- Covers the nose of a wheeled robot, carries a laser scanner of 160 g, and links the nose to the higher main deck.
- Datum: the top edge of the nose wall; distances back from the nose, and across from the centreline.
- The nose has five sides: 94 mm, then two of 69.2 mm each way, each turned 20 degrees. M4 screws enter nuts 11.5 mm inside the middle of each.
- The main deck's underside is 18 mm up. It starts 100 mm back and has M4 screws at 95 mm each side, 113 mm back. A beam fills the space below it from 122 mm back, and from 104 mm back beyond 124 mm each side.
- Scanner: M3 from below at (20, 22) and (-20, 62).
- Two cover brackets: pairs of M3 screws 11 mm apart, 17.1 mm in from the middle side's corners.
- Leads with plugs up to 15 mm wide rise on both sides of the scanner.
- Load: 125 N pushed rearward. 60 a year.

The piece has to bridge an 18 mm step and pass a push across it. A flat deck with separate brackets would add parts and screws, so I fold the step into the sheet: two risers go up and turn back under the main deck, where pressed-in M4 nuts meet its screws.

The material is 2 mm 5052, laser-cut, with two Z bends. Each upper flange is 86 mm wide. The push of 125 N acts over the 16 mm between the sheets' middles: 2,000 N mm over 172 mm of flange gives about 17 MPa.

The flanges end 121 mm back, 1 mm short of the beam. The scanner's screws come up through 3.4 mm clearance holes into its own threads. A 62 x 30 mm window on each side lets several leads through with their plugs already fitted. The cover brackets screw into pressed-in M3 nuts, so they can be set from above.

CAD program (CadQuery, mm):

```python
"""Front deck. The low deck of the nose. Two risers step up and reach under the main deck.

The origin is on the floor under the middle of the wheel axle: x runs to the robot's left, the nose points to -y, z is up.
The datum, the top edge of the nose wall, lies at y = -130, z = 84.
"""

import math
import cadquery as cq


def sin(angle):
    return math.sin(math.radians(angle))


def cos(angle):
    return math.cos(math.radians(angle))


def tan(angle):
    return math.tan(math.radians(angle))


HALF_WIDTH, NOSE_Y = 165, -130
FRONT_DECK_Z = 86
DECK_Z = 104
THIN = 2
FRONT_WALL_TOP = FRONT_DECK_Z - THIN
WALL_TOP = DECK_Z - THIN
STEP_Y = -30
MIDDLE_FACET, FACET_TURN = 94, 20
SIDE_FACET = (HALF_WIDTH - MIDDLE_FACET / 2) / (cos(FACET_TURN) + cos(2 * FACET_TURN))
CORNERS = [(MIDDLE_FACET / 2, NOSE_Y)]  # of the left half of the nose
for _turn in (FACET_TURN, 2 * FACET_TURN):
    CORNERS.append((CORNERS[-1][0] + SIDE_FACET * cos(_turn), CORNERS[-1][1] + SIDE_FACET * sin(_turn)))
TAB_SCREW = 11.5
NOSE_WINDOW, NOSE_WINDOW_AT = (62, 30), (69, -74)
RISER_X, RISER_FLANGE_X, RISER_END_Y = (36, 156), 122, -9
CLEAR = {2.5: 2.8, 3: 3.4, 4: 4.5, 5: 5.5}
CLINCH = {3: (4.2, 6.3, 1.5), 4: (5.4, 7.9, 2)}
SCANNER_Y = -88
COVER_WALL = 2.7
COVER_LAND = 20  # flat across the nose's corner, so that the front screw clamps on its bracket
COVER_BRACKET_HOLES = (5.5, 12.5)


def both(*points):
    """Points on the left, and their images on the right."""
    return [(side * x, y) for side in (1, -1) for x, y in points]


_middles = [((a[0] + b[0]) / 2, (a[1] + b[1]) / 2) for a, b in zip(CORNERS, CORNERS[1:])]
TAB_POINTS = [
    (0, NOSE_Y + TAB_SCREW),
    *both(*((x - TAB_SCREW * sin(k * FACET_TURN), y + TAB_SCREW * cos(k * FACET_TURN))
            for k, (x, y) in enumerate(_middles, 1)))]
RISER_POINTS = both((95, -17))
SCANNER_POINTS = [(20, SCANNER_Y - 20), (-20, SCANNER_Y + 20)]
_inside = COVER_WALL + 0.1
_turn = FACET_TURN / 2
_depth = _inside + 0.05 + COVER_LAND / 2 * tan(_turn) + COVER_BRACKET_HOLES[1]
COVER_BRACKET_POINTS = both(*(
    (MIDDLE_FACET / 2 + x * cos(_turn) - _depth * sin(_turn), NOSE_Y + x * sin(_turn) + _depth * cos(_turn))
    for x in (COVER_BRACKET_HOLES[0], -COVER_BRACKET_HOLES[0])))


edge_y = STEP_Y - 2 * THIN
inner, outer = RISER_X

deck = (
    cq.Workplane("XY", origin=(0, 0, FRONT_WALL_TOP))
    .polyline([(0, NOSE_Y), *CORNERS, (HALF_WIDTH, STEP_Y - 0.5), (outer + 2.5, STEP_Y - 0.5),
               (outer + 2.5, edge_y - 1.5), (outer, edge_y - 1.5), (outer, edge_y),
               (inner, edge_y), (inner, edge_y - 2), (0, edge_y - 2)])
    .close()
    .extrude(THIN)
)

# riser with its top flange, bent up from the deck
riser = (
    cq.Workplane("YZ", origin=(inner, 0, 0))
    .moveTo(edge_y - THIN, FRONT_WALL_TOP)
    .lineTo(edge_y, FRONT_WALL_TOP)
    .tangentArcPoint((2 * THIN, 2 * THIN))
    .lineTo(STEP_Y, WALL_TOP - 2 * THIN)
    .tangentArcPoint((THIN, THIN))
    .lineTo(RISER_END_Y, WALL_TOP - THIN)
    .lineTo(RISER_END_Y, WALL_TOP)
    .lineTo(STEP_Y + THIN, WALL_TOP)
    .tangentArcPoint((-2 * THIN, -2 * THIN))
    .lineTo(STEP_Y - THIN, FRONT_DECK_Z + THIN)
    .tangentArcPoint((-THIN, -THIN))
    .lineTo(edge_y - THIN, FRONT_DECK_Z)
    .close()
    .extrude(RISER_FLANGE_X - inner)
    .faces(">Y").edges("|Z").fillet(3)
)

# plain end of the riser, with a relief beside the flange's bend
riser_end = (
    cq.Workplane("YZ", origin=(RISER_FLANGE_X, 0, 0))
    .moveTo(edge_y - THIN, FRONT_WALL_TOP)
    .lineTo(edge_y, FRONT_WALL_TOP)
    .tangentArcPoint((2 * THIN, 2 * THIN))
    .lineTo(STEP_Y, WALL_TOP)
    .lineTo(STEP_Y - THIN, WALL_TOP)
    .lineTo(STEP_Y - THIN, FRONT_DECK_Z + THIN)
    .tangentArcPoint((-THIN, -THIN))
    .lineTo(edge_y - THIN, FRONT_DECK_Z)
    .close()
    .extrude(outer - RISER_FLANGE_X)
)
relief = (
    cq.Workplane("XY", origin=(RISER_FLANGE_X, STEP_Y - THIN, WALL_TOP - 2 * THIN - 1))
    .box(2, THIN, 2 * THIN + 1, centered=False)
)

windows = (
    cq.Workplane("XY", origin=(0, 0, FRONT_WALL_TOP))
    .pushPoints(both(NOSE_WINDOW_AT))
    .rect(*NOSE_WINDOW)
    .extrude(THIN)
    .edges("|Z").fillet(2)
)

sheet = (
    deck
    .union(riser)
    .union(riser_end.cut(relief))
    .mirror("YZ", union=True)
    .cut(windows)
)

result = (
    sheet
    .copyWorkplane(cq.Workplane("XY", origin=(0, 0, WALL_TOP)))
    .pushPoints(TAB_POINTS).hole(CLEAR[4])
    .pushPoints(SCANNER_POINTS).hole(CLEAR[3])
    .pushPoints(COVER_BRACKET_POINTS).hole(CLINCH[3][0])
    .pushPoints(RISER_POINTS).hole(CLINCH[4][0])
)
```
